Six wheels carry a robot on the lower run of its rubber tracks. Dimensions across the wheel are from its middle plane.

- The track is 150 mm wide. Its guide horns stand 28 mm high and lie between 11.5 and 32 mm out on each side.
- The axle's centre is 67 mm above the track's inner face.
- Two ball bearings, 47 mm outside and 12 wide, lie from 45 to 57 mm out. A sleeve inside spaces their inner rings.
- Each side is closed by a 68 mm cap that seats 68 mm out. Its 46.9 mm spigot reaches in to 57.2 mm and has an O-ring. Four M4 screws on a 57 mm circle hold it.
- Worst load: 2.1 kN, when the robot balances on a ridge.
- Sand and mud are always present.
- Output: 360 a year.

All functional surfaces are round and share one axis, so the wheel is turned from C45 bar in two set-ups. C45 stands up to grit on the tread and holds the small M4 threads.

The tread is 134 mm in diameter, from the axle height, and 144 mm wide. A groove 68 mm wide leaves 2 mm beside the horns, so its walls guide the track. It goes down to 56 mm diameter, 11 mm deeper than the horns reach, which leaves room for mud.

Each remaining tread is 38 mm wide with its middle 53 mm out, almost over the bearing at 51 mm. The load therefore hardly bends the 8 mm wall at the waist.

The bearing seats are a press fit. Their shoulders stand 0.1 mm back, so that the sleeve, not the wheel, sets the bearings' spacing. The faces are dished by 4 mm round the caps, whose flanges sit partly behind the rim.

The part in CadQuery (millimetres):

```python
"""Roller."""

import math
import cadquery as cq

PITCH = {4: 0.7, 6: 1, 8: 1.25, 10: 1.5, 12: 1.75, 16: 2, 20: 2.5}  # ISO 261 coarse threads
CORE = {4: 3.3, 6: 5, 8: 6.8, 10: 8.5, 12: 10.2, 16: 14}  # tap drills
ROLLER_D = 134
WHEEL_HALF, DISH, RIM = 72, 4, 7
ROLLER_WAIST = 56
WAIST_HALF = 34
WHEEL_FACE = WHEEL_HALF - DISH
BEARING_OD = 47
BEARING_SEAT = 45
WHEEL_BORE, SEAT_GRIP, SEAT_PLAY = 40, 0.01, 0.1  # seats M7, closed by the caps; the sleeve, not the shoulders, spaces the bearings
CAP_PCD = 57
CAP_SCREW = 4
CAP_THREAD = 10


def sin(a):
    return math.sin(math.radians(a))


def cos(a):
    return math.cos(math.radians(a))


def ring(d, count, start=0.0):
    """Points on a pitch circle."""
    return [(d / 2 * cos(start + 360 * k / count), d / 2 * sin(start + 360 * k / count)) for k in range(count)]


def turned(points):
    """A turned piece from its half section of (radius, z) points."""
    return cq.Workplane("XZ").polyline(points).close().revolve(360, (0, 0, 0), (0, 1, 0))


def tapped(d, depth):
    """A blind tapped hole that goes down from z = 0, drilled three pitches deeper than its thread."""
    r, end = CORE[d] / 2, depth + 3 * PITCH[d]
    return turned([(0, -end - 0.6 * r), (r, -end), (r, -depth), (d / 2, -depth), (d / 2, 0), (0, 0)])


def wheel_tread(d):
    """The upper half of the outside, from the rim down to the waist."""
    return [(d / 2 - 2, WHEEL_HALF), (d / 2, WHEEL_HALF - 2),
            (d / 2, WAIST_HALF), (ROLLER_WAIST / 2, WAIST_HALF)]  # the way for the track's horns


def wheel_bore(d):
    """One half of the inside, from the middle out: bore, bearing seat, lead-in, dished face."""
    seat, shoulder = (BEARING_OD - SEAT_GRIP) / 2, BEARING_SEAT - SEAT_PLAY
    return [(WHEEL_BORE / 2, shoulder), (seat, shoulder), (seat, WHEEL_FACE - 1.5), (seat + 0.6, WHEEL_FACE),
            (d / 2 - RIM - 3, WHEEL_FACE), (d / 2 - RIM, WHEEL_HALF)]


CAP_HOLES = ring(CAP_PCD, 4)
d = ROLLER_D

upper = wheel_bore(d) + wheel_tread(d)
body = turned(upper + [(r, -z) for r, z in reversed(upper)])

for x, y in CAP_HOLES:
    hole = tapped(CAP_SCREW, CAP_THREAD).translate((x, y, WHEEL_FACE))
    body = body.cut(hole).cut(hole.mirror("XY"))

result = body
```
